The fixed half of a folding drone arm's hinge. Origin on the pivot axis at mid-width; x outward, z up.

- Sits between two plates, at z −12 and z 18, that end at x −11.5. Each has four holes for M2.5 at x −16.5 and −37, y ±9.25.
- Pivot pin: 3.96 mm diameter, 23 mm long.
- The arm's two ears measure 13.8 mm over their outsides. Its flat shoulder, 20.5 mm wide, lies 4.5 mm from the pivot.
- The arm stops 5° above level, and again 90° lower.
- A 4 mm cross bar slides level at z 7, from x −9 to −16.5. A 6 mm spring behind it, 18.3 mm long when its front end is at x −12.2, and a 2.9 mm rod need a seat and guide.
- Three 2.2 mm wires pass below the bar.
- Load: 10 N m, up or down; 830 N on the bar.
- Outdoors; 800 a year.

Two cheeks joined by a bridge do every job here, so I mill them as one piece of 6061-T6 and need no alignment at assembly. The block fills the 30 mm between the plates and spaces them.

A 14 mm channel leaves 0.1 mm beside each ear and two 4.5 mm cheeks. At 10 N m the shoulder presses about 10 mm above the pivot, so the pin takes 1 kN. Bearing stress is 500 / (4 × 4.5) = 28 MPa in each cheek. The nose has two stop faces, square to each other and 4.5 mm from the pivot, one for each end of the swing.

The bar runs in 4.1 mm slots. The bridge is 3 mm thick, seats the spring at x −30.5 and guides the rod in a 3 mm hole. It ends at z 3.5, so the wires pass beneath. Screw threads lie in the middle of the cheeks. Windows and a waist take out mass.

The part in FreeCAD (millimetres):

```python
"""Hinge block."""

import FreeCAD as App
import Part
from FreeCAD import Vector
from math import cos, radians, sin, tan

TAP_DRILL = {2.5: 2.05, 3: 2.5}
PITCH = {2.5: 0.45, 3: 0.5}
PLATE_GAP = 30
PIVOT_Z = 12
PIVOT_D = 4
DIHEDRAL = 5
BLOCK_W, CHANNEL_W, CHANNEL_R = 23, 14, 3.1
BLOCK_REAR, BLOCK_FOOT, NOSE_TOP, NOSE_R, CHEEK_R = -41.5, -12, 13, 5, 2.6
SHOULDER = 4.5  # pivot to the stop faces
WAIST_X, WAIST_TOP, WAIST_RELIEF = (-33, -21), 14, 1.5
REAR_NOTCH_X, REAR_NOTCH_Z = -34, (-2.5, 9)
CHEEK_WINDOW = [(-13, 2.5), (-30, 2.5), (-30, -7.5), (-21, -7.5), (-21, -2.5), (-13, -2.5)]
CHEEK_WINDOW_R, CHEEK_BEVEL = 2, 0.4
CHEEK_HOLE_D, CHEEK_HOLES, CHEEK_PIT, CHEEK_PIT_DEPTH = 2, [(0, 7), (-7.5, 0)], (-30.5, 7), 2
BLOCK_SCREW_X, BLOCK_SCREW_Y, BLOCK_THREAD = (-16.5, -37), 9.25, 6.8
BRIDGE_X, BRIDGE_Z = (-33.5, -30.5), 3.5
BAR_X = -9
BAR_Z = 7
BAR_D = 4
SLOT_W, SLOT_REAR = 4.1, -26.5
GUIDE_D = 3
X, Y, Z = Vector(1, 0, 0), Vector(0, 1, 0), Vector(0, 0, 1)


def turned_by(angle, x, y):
    return x * cos(radians(angle)) - y * sin(radians(angle)), x * sin(radians(angle)) + y * cos(radians(angle))


def outline(*corners):
    """A polygon of corners (x, y), or (x, y, radius) where they are rounded, given anticlockwise."""
    points = [Vector(corner[0], corner[1], 0) for corner in corners]
    spans = []
    for i, corner in enumerate(corners):
        point = points[i]
        if len(corner) == 2:
            spans.append([point])
            continue
        radius = corner[2]
        back = (points[i - 1] - point).normalize()
        ahead = (points[(i + 1) % len(points)] - point).normalize()
        half = back.getAngle(ahead) / 2
        inward = (back + ahead).normalize()
        spans.append([point + back * (radius / tan(half)),
                      point + inward * (radius / sin(half) - radius),
                      point + ahead * (radius / tan(half))])
    edges = []
    for i, span in enumerate(spans):
        edges.append(Part.LineSegment(spans[i - 1][-1], span[0]).toShape())
        if len(span) == 3:
            edges.append(Part.Arc(*span).toShape())
    return Part.Face(Part.Wire(edges))


def upright(profile):
    """A profile drawn in XY, stood up in XZ."""
    return profile.rotated(Vector(0, 0, 0), X, 90)


def through_cheeks(profile):
    """A profile seen from the side, extruded over the whole width of the block."""
    return upright(profile).translated(Vector(0, -BLOCK_W / 2, 0)).extrude(Vector(0, BLOCK_W, 0))


def tapped(d, depth):
    """What drill and tap take out of a blind hole that runs down from z = 0."""
    core, drilled = TAP_DRILL[d] / 2, depth + 2 * PITCH[d]
    profile = outline((0, 0), (0, -drilled - core * tan(radians(20))), (core, -drilled), (core, -depth), (d / 2, -depth), (d / 2, 0))
    return upright(profile).revolve(Vector(0, 0, 0), Z, 360)


def cheek_outline():
    """Seen from the side. The nose's front stops the arm when it is up, its underside when it is down."""
    top, bottom, (waist_rear, waist_front), slope = PLATE_GAP - PIVOT_Z, -PIVOT_Z, WAIST_X, tan(radians(DIHEDRAL))
    face = SHOULDER / cos(radians(DIHEDRAL))
    return outline((*turned_by(DIHEDRAL, SHOULDER, -SHOULDER), NOSE_R), (face - NOSE_TOP * slope, NOSE_TOP, 2), (BLOCK_FOOT, NOSE_TOP, CHEEK_R), (BLOCK_FOOT, top),
                   (waist_front, top), (waist_front, WAIST_TOP, CHEEK_R), (waist_rear, WAIST_TOP, CHEEK_R), (waist_rear, top), (BLOCK_REAR, top),
                   (BLOCK_REAR, REAR_NOTCH_Z[1]), (REAR_NOTCH_X, REAR_NOTCH_Z[1], CHEEK_R), (REAR_NOTCH_X, REAR_NOTCH_Z[0], CHEEK_R), (BLOCK_REAR, REAR_NOTCH_Z[0]),
                   (BLOCK_REAR, bottom), (waist_rear, bottom), (waist_rear + 2, bottom + WAIST_RELIEF, CHEEK_R), (waist_front - 2, bottom + WAIST_RELIEF, CHEEK_R),
                   (waist_front, bottom), (BLOCK_FOOT, bottom), (BLOCK_FOOT, BLOCK_FOOT * slope - face, CHEEK_R))


def cheek_window():
    return outline(*[(x, z, CHEEK_WINDOW_R) for x, z in CHEEK_WINDOW])


def lock_slot():
    r, slot_front = SLOT_W / 2, BAR_X + BAR_D / 2
    rear, front, low, high = SLOT_REAR + r, slot_front - r, BAR_Z - r, BAR_Z + r
    return Part.Face(Part.Wire([
        Part.LineSegment(Vector(rear, low, 0), Vector(front, low, 0)).toShape(),
        Part.Arc(Vector(front, low, 0), Vector(slot_front, BAR_Z, 0), Vector(front, high, 0)).toShape(),
        Part.LineSegment(Vector(front, high, 0), Vector(rear, high, 0)).toShape(),
        Part.Arc(Vector(rear, high, 0), Vector(SLOT_REAR, BAR_Z, 0), Vector(rear, low, 0)).toShape(),
    ]))


def channel_outline():
    """Seen from above: the rooms in front of the bridge and behind it."""
    y, (rear, front) = CHANNEL_W / 2, BRIDGE_X
    return [outline((front, y, CHANNEL_R), (front, -y, CHANNEL_R), (3 * SHOULDER, -y), (3 * SHOULDER, y)),
            outline((rear, -y, CHANNEL_R), (rear, y, CHANNEL_R), (BLOCK_REAR - 2 * SHOULDER, y), (BLOCK_REAR - 2 * SHOULDER, -y))]


block = through_cheeks(cheek_outline()).cut(through_cheeks(cheek_window()))
block = block.makeChamfer(CHEEK_BEVEL, [e for e in block.Edges if abs(e.CenterOfMass.y) > BLOCK_W / 2 - 0.01])
block = block.cut(through_cheeks(lock_slot()))
for room in channel_outline():
    block = block.cut(room.translated(Vector(0, 0, -PLATE_GAP)).extrude(Vector(0, 0, 2 * PLATE_GAP)))
block = block.cut(Part.makeBox(-BLOCK_REAR, CHANNEL_W, PLATE_GAP, Vector(BLOCK_REAR, -CHANNEL_W / 2, BRIDGE_Z - PLATE_GAP)))

holes = [Part.makeCylinder(PIVOT_D / 2, BLOCK_W, Vector(0, -BLOCK_W / 2, 0), Y)]
for x, z in CHEEK_HOLES:
    holes.append(Part.makeCylinder(CHEEK_HOLE_D / 2, BLOCK_W, Vector(x, -BLOCK_W / 2, z), Y))
for side in (-1, 1):
    holes.append(Part.makeCylinder(CHEEK_HOLE_D / 2, CHEEK_PIT_DEPTH, Vector(CHEEK_PIT[0], side * BLOCK_W / 2, CHEEK_PIT[1]), Y * -side))
guide_length = 2 * (BRIDGE_X[1] - BRIDGE_X[0])
holes.append(Part.makeCylinder(GUIDE_D / 2, guide_length, Vector((sum(BRIDGE_X) - guide_length) / 2, 0, BAR_Z), X))
for z, turn in ((PLATE_GAP - PIVOT_Z, 0), (-PIVOT_Z, 180)):
    screw_hole = tapped(2.5, BLOCK_THREAD).rotated(Vector(0, 0, 0), X, turn)
    for x in BLOCK_SCREW_X:
        for y in (-BLOCK_SCREW_Y, BLOCK_SCREW_Y):
            holes.append(screw_hole.translated(Vector(x, y, z)))
for hole in holes:
    block = block.cut(hole)

result = block.removeSplitter()
Part.show(result)
```
